This is the lower half of a child's telescoping scooter handlebar. Heights are from its bottom end; front is where the clamp closes.

- **Deck socket:** takes a 28.6 mm round foot and holds it up to 60 mm.
- **Catch:** 4.5 wide × 8 high, corners 1.5 mm, pokes out sideways at 10 mm, a quarter turn from the front. It and its spring need a bore of at least 23 mm.
- **Sleeve:** 24.3 mm outside, 64 long, top at 430 mm, with up to 1 mm of gate mark below. An 11.8 mm ring on its front, centred at 383 mm, locks into the tube.
- **Collar:** squeezes the top 19 mm on to the sleeve. Its tab, 5.7 mm wide and 19 high with round ends, enters from behind at the top. An M4 screw holds it from behind at 405.5 mm.

Loads: 310 N m of bending at 60 mm; 980 N down through the ring. Outdoors. 200,000 a year.

Bending at the socket sets the wall and the alloy. Drawn 6061-T6 tube, 28.6 × 2.4 mm, has a section modulus of 1,193 mm³: 310 N m gives 260 MPa, 8% over the least yield of 240 MPa, so it could bend for good. A thicker wall is no sure cure: 2.7 mm gives 1,300 mm³ and 239 MPa, but the 980 N lifts that to 243 MPa, and the catch's bore leaves barely 0.1 mm more. So the tube is drawn 7075-T6: with the wall still 2.4 mm, both loads together give 265 MPa, against a least yield of over 400 MPa. This alloy welds badly, but nothing is welded to the tube.

The tube is sawn from stock, then bored 24.3 mm for 65 mm: the sleeve's length plus room for its gate mark. This leaves 2.1 mm of wall, enough for three turns of M4 thread.

To let the mouth close, a 4.5 mm slit runs down the front into a 12 mm hole. The round hole ends the slit without a sharp corner and also receives the sleeve's ring. The 6 mm notch behind takes the tab and gives the mouth a second place to close.

The catch's window is 4.9 × 9 mm with round corners. The foot has a 1 mm chamfer to enter the socket. Anodising protects the outside. 7075 stands the weather less well than 6061, so the tube is anodised and sealed after all cutting, which coats the cut edges too and, more thinly, the bore.

The model, in OpenSCAD:

```openscad
// Outer tube.

$fn = 96;

PLAY = 0.2; // added to the catch's corner radius
TUBE_D = 28.575;
TUBE_L = 430;
FOOT_CHAMFER = 1;
TUBE_WALL = 2.4; // wall in drawn 7075-T6; 6061-T6 would yield at the socket
MOUTH_CHAMFER = 0.4;
TUBE_R = TUBE_D / 2;
TUBE_BORE_R = TUBE_D / 2 - TUBE_WALL;
SLIT_W = 4.5;
LOCK_HOLE_D = 12;
LOCK_DROP = 47;
GROOVE_W = 6;
SCREW_D = 4;
SCREW_DROP = 24.5;
SLEEVE_R = 12.15;
SLEEVE_L = 64;
SEAT_L = SLEEVE_L + 1;
COLLAR_H = 19;
CATCH_Z = 10;
CATCH_H = 8;
CATCH_W = 4.5;
CATCH_CORNER = 1.5;
window_w = CATCH_W + 0.4;
window_h = CATCH_H + 1;
window_corner = CATCH_CORNER + PLAY;
WINDOW_Z = CATCH_Z - 0.3;

module tube() {
    rotate_extrude()
        polygon([
            [TUBE_BORE_R, 0],
            [TUBE_R - FOOT_CHAMFER, 0],
            [TUBE_R, FOOT_CHAMFER],
            [TUBE_R, TUBE_L - MOUTH_CHAMFER],
            [TUBE_R - MOUTH_CHAMFER, TUBE_L],
            [SLEEVE_R + MOUTH_CHAMFER, TUBE_L],
            // seat for the sleeve
            [SLEEVE_R, TUBE_L - MOUTH_CHAMFER],
            [SLEEVE_R, TUBE_L - SEAT_L],
            [TUBE_BORE_R, TUBE_L - SEAT_L]
        ]);
}

// clamping slit, ending in the hole for the sleeve's ring
module slit() {
    translate([0, 0, TUBE_L])
        rotate([90, 0, 0])
            linear_extrude(TUBE_D) {
                square([SLIT_W, 2 * LOCK_DROP], center = true);
                translate([0, -LOCK_DROP])
                    circle(d = LOCK_HOLE_D);
            }
}

// notch for the tab, which also lets the mouth close, and M4 hole for the collar screw
module notch() {
    translate([0, TUBE_D, TUBE_L])
        rotate([90, 0, 0])
            linear_extrude(TUBE_D) {
                hull()
                    for (side = [-1, 1])
                        translate([0, side * (COLLAR_H - GROOVE_W / 2)])
                            circle(d = GROOVE_W);
                translate([0, -SCREW_DROP])
                    circle(d = SCREW_D);
            }
}

// window for the catch
module window() {
    translate([0, 0, WINDOW_Z])
        rotate([90, 0, 90])
            linear_extrude(TUBE_D)
                offset(r = window_corner)
                    square([window_w - 2 * window_corner, window_h - 2 * window_corner], center = true);
}

difference() {
    tube();
    slit();
    notch();
    window();
}
```
